This part forms the front and outer faces of a tapered pillar beside a studio runway. Datum: the pillar's inner front corner at floor level; x outward, y back, z up.

- **Foot,** z 85: outer front corner at x 285, depth 390 mm, sides running outward at 15°; the 4 mm foot plate lies inside the skins, its front edge from x 34 to 283
- **Head,** z 2,385: front edge at y 168, from x 45 to 185; the top rises backward at 10.5°
- **Rear skin:** closes the back and the inner face, and must join this part
- **Runway:** its edge reaches x 32 under the front corner, top at z 105
- **Beam tongue:** 6 mm thick, leaves through the inner face, 5 mm below the head line
- **Accessory pad:** 64 × 74 mm, centred at x 87, z 1,090, on a 90 × 100 mm plate behind the face; it may bring 58 N m

Indoors, in full view. 40 a year.

One 2 mm DC01 blank makes the front, the outer side and a narrow return on the inner face. Laser and press brake need no special tools, and both visible front corners become folds instead of welds. The 15° sides make the folds about 75° and 105°.

The return reaches 25 mm back, which makes it 26 mm wide along the 15° face. It moves the joint with the rear skin off the front edge, and a 0.3 mm gap there takes up folding error.

The cuts follow the neighbours. The lower inner corner clears the runway by 1 mm. The return ends 12 mm below the head line, so the beam's tongue can pass. The opening is 67 × 77 mm, 1.5 mm clear round the pad, and the plate behind laps it by 11.5 mm for welding.

The weak spot is this opening: 58 N m over the plate's 100 mm height puts 580 N on thin sheet at each edge. It needs a load test.

The part in CadQuery (millimetres):

```python
"""Right front skin."""

import math
import cadquery as cq


def cos(angle):
    return math.cos(math.radians(angle))


def tan(angle):
    return math.tan(math.radians(angle))


DECK = 105
SPLAY = 15  # the pillar's sides and the runway's edge run outward at this angle
RAKE = 10.5  # the tops of pillar and beam rise backward at this angle
SKIN = 2  # thickness of the sheet
COL_DEPTH = 550
RUN_HALF = 342
PILLAR_X, PILLAR_Y, PILLAR_FOOT, PILLAR_TOP = 835, 2510, 85, 2385
PILLAR_W, PILLAR_D, PILLAR_LEAN, PILLAR_TAPER, PILLAR_RETURN = 285, 390, 168, 145, 25
PILLAR_LAP = RUN_HALF + (PILLAR_Y - COL_DEPTH) * tan(SPLAY) - PILLAR_X  # it overhangs the runway's edge by this
TONGUE_T = 6
HEAD_SINK = 5
MOUNT_AT = (87, 1090)
MOUNT_W = 64
MOUNT_H = 74


def normal(rim):
    return (rim[1] - rim[0]).cross(rim[2] - rim[1]).normalized()


def panel(rim):
    """Flat sheet behind the outer corners."""
    return cq.Solid.extrudeLinear(cq.Wire.makePolygon(rim, close=True), [], normal(rim) * -SKIN)


def slide(corner, neighbour, inward, setback):
    """Move a corner along its side until it is setback away from the folded edge."""
    side = neighbour - corner
    return corner + side * (setback / side.dot(inward))


def fold(face, k, flange):
    """Bend between the edge of face that starts at corner k and the edge of flange from its last corner to its first.
    Both panels are shortened to make room for it."""
    n, m = normal(face), normal(flange)
    e = (face[k + 1] - face[k]).normalized()
    radius, angle = 2 * SKIN, math.degrees(n.getAngle(m))
    setback = radius * tan(angle / 2)
    starts, ends = [face[k], flange[0]], [face[k + 1], flange[3]]

    face[k] = slide(face[k], face[k - 1], n.cross(e), setback)
    face[k + 1] = slide(face[k + 1], face[k + 2], n.cross(e), setback)
    flange[0] = slide(flange[0], flange[1], e.cross(m), setback)
    flange[3] = slide(flange[3], flange[2], e.cross(m), setback)
    starts += [face[k], flange[0]]
    ends += [face[k + 1], flange[3]]

    # the bend runs only where both panels reach it
    base = face[k] - e * face[k].dot(e)
    p = base + e * max(v.dot(e) for v in starts)
    q = base + e * min(v.dot(e) for v in ends)
    section = cq.Wire.makePolygon([p, q, q - n * SKIN, p - n * SKIN], close=True)
    centre = p - n * radius
    return cq.Solid.revolve(section, [], angle, centre, centre + n.cross(m))


def pillar_inner(y):
    return y * tan(SPLAY)


def pillar_front(z):
    return PILLAR_LEAN * (z - PILLAR_FOOT) / (PILLAR_TOP - PILLAR_FOOT)


def pillar_outer(y, z):
    return PILLAR_W + y * tan(SPLAY) - PILLAR_TAPER * (z - PILLAR_FOOT) / (PILLAR_TOP - PILLAR_FOOT)


def pillar_top(y):
    return PILLAR_TOP + (y - PILLAR_LEAN) * tan(RAKE)


OVER = DECK + 1  # the pillars' inner faces start just above the runway
DROP = (HEAD_SINK + TONGUE_T + 0.5) / cos(RAKE)  # and end under the beam's tongues


def inner_point(y, z):
    return cq.Vector(pillar_inner(y), y, z)


def outer_point(y, z):
    return cq.Vector(pillar_outer(y, z), y, z)


def lap_point(y, z):
    return cq.Vector(pillar_inner(y) + PILLAR_LAP + 1, y, z)


def make_right_front_skin():
    low, high = pillar_front(OVER), PILLAR_TOP - DROP
    foot, head = outer_point(0, PILLAR_FOOT), outer_point(PILLAR_LEAN, PILLAR_TOP)
    seam = pillar_front(high) + PILLAR_RETURN

    front = [lap_point(0, PILLAR_FOOT), foot, head, inner_point(PILLAR_LEAN, PILLAR_TOP), inner_point(low, OVER), lap_point(low, OVER)]
    outer = [foot, outer_point(PILLAR_D, PILLAR_FOOT), outer_point(PILLAR_D, pillar_top(PILLAR_D)), head]
    inner = [inner_point(pillar_front(high), high), inner_point(seam, high), inner_point(low + PILLAR_RETURN, OVER), inner_point(low, OVER)]

    bends = [fold(front, 1, outer), fold(front, 3, inner)]
    skin = panel(front).fuse(panel(outer), panel(inner), *bends, tol=1e-5)

    # z points out of the front face
    mount = cq.Plane(
        origin=(MOUNT_AT[0], pillar_front(MOUNT_AT[1]), MOUNT_AT[1]),
        xDir=(1, 0, 0),
        normal=normal(front),
    )
    window = cq.Sketch().rect(MOUNT_W + 3, MOUNT_H + 3).vertices().fillet(7)
    opening = cq.Workplane(mount).placeSketch(window).extrude(4, both=True)
    return cq.Workplane(obj=skin).cut(opening)


result = make_right_front_skin()
```
